One shaft end on a gripper needs a cover that also tells an inductive switch that the jaw has closed. Datum: the centre of the shaft's end face; depths run inward along the shaft.

- Fixing point: one M4 thread in the centre. A fitter must be able to adjust the switching point by turning the part.
- The jaw's hub is 20 mm in radius, its face 0.2 mm deep. Screw heads on it reach 21.3 mm from the axis.
- On the side towards the fingers the jaw has a straight step, 15 mm from the axis, that stands 1.8 mm above the end face.
- The M8 switch looks at the shaft from the opposite side. Its face is 25 mm from the axis, its centre line 6.7 mm deep.
- The housing's wall lies 11.7 mm deep.
- Coolant and chips; no load but knocks.
- 300 a year.

The switch must see this part and ignore the screw heads 3.7 mm away. A flag that passes at 1 mm does that, and magnetic stainless 430 gives a strong signal without rusting. The part is laser cut from 2 mm sheet and bent once, which needs no tool of its own.

The disc is 38.5 across and covers the hub almost to its edge. A lobe 7 wide is bent inward over the hub with a 2 mm inside radius. The flag's inner face runs at 22 mm, clear of the screw heads, its outer face at 24. It reaches 10 mm deep, past the switch's centre line and 1.7 short of the housing.

A full disc would hit the step at 15, so one side is cut off 12.5 from the centre. The cut is tilted by 10°; its corner then reaches 14.85. From there the disc can be turned about 20°, in one direction only, to set the switching point.

The model, in CadQuery:

```python
"""Flatted end disc. Turned under its screw, it trips the switch at the grip. Its flat clears the jaw's step. The shaft's end face is z = 0; depths run toward -z."""

import math

import cadquery as cq

CLEAR = {3: 3.4, 4: 4.5, 8: 9, 10: 10.5}
DISC_D, DISC_T = 38.5, 2
DISC_FLAT, FLAT_DISC_ANGLE = 12.5, 10
FLAG_W, FLAG_R, FLAG_BEND_R = 7, 22, 2
FLAG_L = 10  # down over the hub, into the switch's sight
FLAG_X = FLAG_R - FLAG_BEND_R
DISC_M = 4


def on_rim(angle):
    return (DISC_D / 2 * math.cos(angle), DISC_D / 2 * math.sin(angle))


def flatted_outline():
    # the lobe's sides run from the flag's root, tangent to the rim
    tangent = math.atan2(FLAG_W / 2, FLAG_X) + math.acos(
        DISC_D / 2 / math.hypot(FLAG_X, FLAG_W / 2)
    )
    flat_mid = math.radians(180 + FLAT_DISC_ANGLE)
    flat_half = math.acos(DISC_FLAT / (DISC_D / 2))
    return (
        cq.Workplane("XY")
        .circle(CLEAR[DISC_M] / 2)
        .moveTo(FLAG_X, -FLAG_W / 2)
        .lineTo(FLAG_X, FLAG_W / 2)
        .lineTo(*on_rim(tangent))
        .threePointArc((0, DISC_D / 2), on_rim(flat_mid - flat_half))
        .lineTo(*on_rim(flat_mid + flat_half))
        .threePointArc((0, -DISC_D / 2), on_rim(-tangent))
        .close()
    )


disc = flatted_outline().extrude(DISC_T)

bend_outer_r = FLAG_BEND_R + DISC_T
diagonal = math.sqrt(0.5)
flag = (
    cq.Workplane("XZ")
    .moveTo(FLAG_X, 0)
    .lineTo(FLAG_X, DISC_T)
    .threePointArc(
        (FLAG_X + bend_outer_r * diagonal, -FLAG_BEND_R + bend_outer_r * diagonal),
        (FLAG_R + DISC_T, -FLAG_BEND_R),
    )
    .lineTo(FLAG_R + DISC_T, -FLAG_L)
    .lineTo(FLAG_R, -FLAG_L)
    .lineTo(FLAG_R, -FLAG_BEND_R)
    .threePointArc(
        (FLAG_X + FLAG_BEND_R * diagonal, -FLAG_BEND_R + FLAG_BEND_R * diagonal),
        (FLAG_X, 0),
    )
    .close()
    .extrude(FLAG_W / 2, both=True)
)

result = disc.union(flag)
```
